- End closure of a vacuum interrupter on the side where the stem moves. It also holds the upper end of the bellows and supports the stem's guide.
- Datum: top face of a flat copper ring, 54 mm inside and 63 mm outside, z = 0, with z pointing out of the tube. The part lands here, and a brazing wire ring of 60 mm bore goes round it.
- Bellows: a plain cuff 37 mm outside and 1.5 mm long, ending at z = 8.9. The joint must be vacuum-tight.
- Guide: a 26 mm body passes through; its 39 mm flange rests on this part at z = 10.5.
- Guide retainer: a rim 43 mm inside and 45 mm outside stands on this part at z = 6.5.
- Field screen inside: a flange 48 to 54 mm across, lying flat at z = 5.3.
- Loads: the atmosphere, and through the guide 200 N sideways, applied up to 34.5 mm above the datum, and up to 20 N·m of twist.
- 630 A at 50 Hz passes through the middle.
- Brazed near 900 °C, then again near 820 °C.
- 30,000 a year.

Five neighbours meet here at different heights, and one stepped cup in 1.2 mm 304L serves them all. The steel is non-magnetic, so the stem's current does not heat it.

The outer cup is 60 mm across and 6.5 mm high, with a lapped rim. Its 3 mm corner leaves the floor flat out to 54 mm for the screen's flange. The retainer stands on the outside of the same floor.

The middle rises another 4 mm as a well. Its bore is 37.1 mm, so the bellows' cuff has a 0.05 mm braze gap. The well's 0.6 mm inner corner stops the cuff 0.4 mm short of the floor. The top of the well carries the guide's flange, and its 26.1 mm hole clears the guide's body by 0.05 mm a side.

The cup is drawn in stages and the well is restruck to size, because drawing alone would not hold the braze gap. The hole is pierced last.

CAD program (OpenSCAD, mm):

```openscad
// Moving cap. The bellows' well stands out of its floor, under the retainer, and carries the guide.
// Drawn upside down: z = 0 is the guide's seat, 10.5 mm above the brief's datum, and z points into the tube.

$fn = 192;

CAP_D = 60;
CAP_H = 6.5;
CAP_R = 3;
CAP_T = 1.2;
BRAZE_PLAY = 0.1;
BELLOWS_D = 37;
WELL_D = BELLOWS_D + BRAZE_PLAY;
WELL_R = 0.6;
WELL_H = 4;
GUIDE_D = 26;
GUIDE_PLAY = 0.1;
GUIDE_HOLE = GUIDE_D + GUIDE_PLAY;

ARC_STEPS = 16;  // facets in a rounded corner

function point(corner) = [corner[0], corner[1]];
function unit(v) = v / norm(v);

// Arc in the square corner b, between its neighbours a and c.
function rounded(a, b, c) =
    let (u = unit(point(a) - point(b)), v = unit(point(c) - point(b)), radius = b[2])
    [for (i = [0 : ARC_STEPS])
        let (angle = 90 * i / ARC_STEPS)
        point(b) + radius * (u * (1 - sin(angle)) + v * (1 - cos(angle)))];

// Section to revolve about Z, from corners [r, z] or rounded square corners [r, z, radius].
module half_section(corners) {
    n = len(corners);
    polygon([
        for (i = [0 : n - 1])
            each len(corners[i]) == 3
                ? rounded(corners[(i + n - 1) % n], corners[i], corners[(i + 1) % n])
                : [corners[i]]
    ]);
}

r = CAP_D / 2;
well = WELL_D / 2 + CAP_T;

rotate_extrude()
    half_section([
        // underside and outside
        [GUIDE_HOLE / 2, 0],
        [well, 0, WELL_R + CAP_T],
        [well, WELL_H, WELL_R],
        [r, WELL_H, CAP_R],
        [r, WELL_H + CAP_H],
        // inside and top of the floor
        [r - CAP_T, WELL_H + CAP_H],
        [r - CAP_T, WELL_H + CAP_T, CAP_R - CAP_T],
        [well - CAP_T, WELL_H + CAP_T, WELL_R + CAP_T],
        [well - CAP_T, CAP_T, WELL_R],
        [GUIDE_HOLE / 2, CAP_T]
    ]);
```
